A touch display on a robot's chest must hang on the steel frame, so that a child's push doesn't reach the plastic skin. This bracket joins the two.

Take the point 1 mm in front of the middle of the glass as datum, with x sideways, v up the glass and n out of it. The glass leans back 11 degrees. A 2 mm carrier plate lies on the display's back, and its rear face, at n = -31, is the mounting face. The display's M4 threads begin at n = -29, behind clearance holes in that plate, on a 100 x 100 mm square; screws come from behind with 12 mm washers. The display must shift at least 1 mm sideways and 3 mm up and down, each way, to be centred in its surround. Its leads come out round v = -120 through a 70 mm hole, which stays free.

The frame offers two upright 20 mm square steel tubes. Their outer faces are at x = ±100 and their front faces 118 mm behind the datum, measured level. The frame is welded and coated as a whole.

Load: 100 N on the middle of the glass. Quantity: 100 a year.

Since the frame is steel and gets welded anyway, the bracket is 2 mm S235, laser cut, bent and welded to the tubes. No screws are needed there.

It is a channel 204 mm wide outside, so its wings just embrace the tubes' outer faces. The wings' ends are cut upright and overlap the tubes by 13 mm, which leaves an edge to weld while the front leans back 11 degrees. The front is 130 mm high and ends at v = -65, clear of the leads.

Four slots, 7 mm wide and 11 mm high, give an M4 screw 1.5 mm sideways and 3.5 mm up and down each way; the 12 mm washers still bear on both sides of them.

The front has a 70 mm hole in the middle, which leaves 60 mm of width. With 50 N at each pair of screws, 50 mm from a wing, the stress is 2,500 N mm / 40 mm³ = 62 MPa, against a yield of 235. Each wing has a 64 mm hole.

The model, in build123d:

```python
"""Display bracket."""

import math
from build123d import *

CHEST = Location((0, -220, 445), (90 - 11, 0, 0))
CHEST_CASE = (254, 434, 28)
CHEST_SINK = 1
POST = 20
POST_X = 90
POST_YS = (-92, 85)
BRACKET_T, BRACKET_HOLE, BRACKET_HOLE_Z = 2, 64, -78
ADJUSTMENT, CHEST_SLOT_W = 4, 7  # the display's slots: distance between the centres of their round ends, and width
CARRIER_T = 2
CHEST_SEAT = -CHEST_SINK - CHEST_CASE[2]
CHEST_BACK = CHEST_SEAT - CARRIER_T
CHEST_VESA = 100


def across(y):
    """The XZ plane at y; its normal points to the front."""
    return Plane.XZ.offset(-y)


def square(x, y=None):
    return [(i * x / 2, j * (y or x) / 2) for i in (-1, 1) for j in (-1, 1)]


def rounded_polygon(points, radius):
    """radius: one for all corners, or one for each."""
    corners = list(zip(points, radius if isinstance(radius, tuple) else [radius] * len(points)))
    if sum(a[0] * b[1] - a[1] * b[0] for a, b in zip(points, [*points[1:], points[0]])) < 0:
        points = points[::-1]
    with BuildSketch() as outline:
        Polygon(*points, align=None)
        for r in sorted({r for _, r in corners if r}):
            fillet([outline.vertices().sort_by(lambda v: math.dist((v.X, v.Y), p))[0] for p, own in corners if own == r], r)
    return outline.sketch


def bent_section(points, t):
    """The section of a strip of thickness t along a centre line, bent at an inside radius of t."""
    line = [Vector(p) for p in points]
    ways = [(b - a).normalized() for a, b in zip(line, line[1:])]
    sides = {1: [], -1: []}
    for p, before, after in zip(line, ways[:1] + ways, ways + ways[-1:]):
        mitre, turn = Vector(0, 0, 1).cross(before + after) / (1 + before.dot(after)), before.cross(after).Z
        for side, corners in sides.items():
            q = p + mitre * (side * t / 2)
            corners.append(((q.X, q.Y), 0 if abs(turn) < 1e-6 else t if turn * side > 0 else 2 * t))
    corners, radii = zip(*sides[1], *sides[-1][::-1])
    return rounded_polygon(list(corners), radii)


def channel(width, height, t):
    """A U that stands on y = 0, by its outside sizes."""
    x = (width - t) / 2
    return bent_section([(-x, height), (-x, t / 2), (x, t / 2), (x, height)], t)


def holes(*sets):
    """Circles: (diameter, places), ..."""
    with BuildSketch() as circles:
        for d, places in sets:
            with Locations(places):
                Circle(d / 2)
    return circles.sketch


with BuildPart() as bracket:
    with BuildSketch(Plane((0, 0, CHEST_BACK), (1, 0, 0), (0, 1, 0))):
        add(channel(2 * POST_X + POST + 2 * BRACKET_T, 140, BRACKET_T))
    extrude(amount=CHEST_VESA / 2 + 15, both=True)
    split(bisect_by=Plane(CHEST.inverse() * across(POST_YS[0] + 3).location))
    with BuildSketch():
        Circle(35)
        with Locations(square(CHEST_VESA)):  # wide slots let the display be centred in its surround, both ways
            SlotCenterToCenter(ADJUSTMENT, CHEST_SLOT_W, 90)
    extrude(amount=CHEST_BACK - BRACKET_T, mode=Mode.SUBTRACT)
    extrude(Plane.YZ * holes((BRACKET_HOLE, [(0, BRACKET_HOLE_Z)])), POST_X + POST, both=True, mode=Mode.SUBTRACT)

result = bracket.part
```
